A 45 kg welding gun rolls inside this ring, which hangs from one side. Measured from the ring's front face, a sealed thin-section bearing, 241.3 mm outside and 6.35 mm wide, starts at 10 mm. The gun's front plate has a 233 mm flange from 8 to 10 mm, and its 262 mm rear plate starts at 20.5 mm; both turn with the gun. Two steel lugs, one of them cut to a 266 mm circle, are welded on outside. A 4.9 mm friction pad, pushed by a spring and an adjustable screw, must reach the rear plate 127 mm from the axis. The gun may hang tips down, and jerks bring the load to 880 N. Weld spatter flies at the front. Yearly need: 200.

A thin bearing takes the shape of its housing, so this ring must be stiff and round. I turn it from hollow bar in S235, which welds well. The seat is ground only after the lugs are on, because welding distorts it.

The ring is 266 mm outside and 20 mm wide, 0.5 mm short of the rear plate. The seat is 241.28 mm, a light press. That leaves 12.4 mm of wall. A step at 237 mm stops the bearing in front, and a groove 1.6 mm wide right behind it takes a spiral retaining ring, so the gun can hang either way up.

The front 7 mm closes in to a 220 mm bore. This lip overlaps the 233 mm flange by 6.5 mm all round with a 1 mm gap, and keeps spatter off the bearing.

For the drag, a 5 mm hole runs through at 127 mm radius. Its front 9 mm is threaded M6 for a set screw, with spring and pad behind.

The part in FreeCAD (millimetres):

```python
"""Swivel ring."""

from math import cos, radians, sin

import FreeCAD as App
import Part
from FreeCAD import Vector

PX = Vector(1, 0, 0)


def polar(radius, angle):
    return radius * cos(radians(angle)), radius * sin(radians(angle))


def groove(start, end, d, root):
    return [(start, d), (start, root), (end, root), (end, d)]


RING_D, RING_BORE, RING_W = 266, 220, 20
RACE_D = 241.3
RACE_W = 6.35
RACE_X = 10
RACE_END = RACE_X + RACE_W
RACE_SEAT = RACE_D - 0.02
CLIP_D, CLIP_W = 244, 1.5
RING = [(0, RING_D, 0.8), (RING_W, RING_D, 0.8), (RING_W, RACE_SEAT, 0.5), *groove(RACE_END + CLIP_W + 0.1, RACE_END, RACE_SEAT, CLIP_D),
        (RACE_X, RACE_SEAT), (RACE_X, 237), (7, 237), (7, RING_BORE), (0, RING_BORE, 0.8)]
BRAKE_AT = polar(127, 57)
RING_HOLES = [(Vector(0, *BRAKE_AT), PX, 5, RING_W, (6, 1, 9))]  # at, way, d, depth, thread: size, pitch, length


def chamfered(section):
    """The corners of a turned piece's half section."""
    plain, corners = [Vector(x, d / 2, 0) for x, d, *_ in section], []
    for k, (_, _, *edge) in enumerate(section):
        here = plain[k]
        corners += [here + (plain[n] - here).normalize() * edge[0] for n in (k - 1, (k + 1) % len(plain))] if edge else [here]
    return corners


def spin(section):
    corners = chamfered(section)
    profile = Part.Face(Part.makePolygon(corners + corners[:1]))
    return profile.revolve(Vector(0, 0, 0), PX, 360)


def rod(at, way, d, length):
    return Part.makeCylinder(d / 2, length, at, way)


def drill(piece, holes):
    for at, way, d, depth, thread in holes:
        piece = piece.cut(rod(at, way, d, depth))
        piece = piece.cut(rod(at, way, thread[0], thread[2]))
    return piece


piece = drill(spin(RING), RING_HOLES)

result = piece.removeSplitter()
Part.show(result)
```
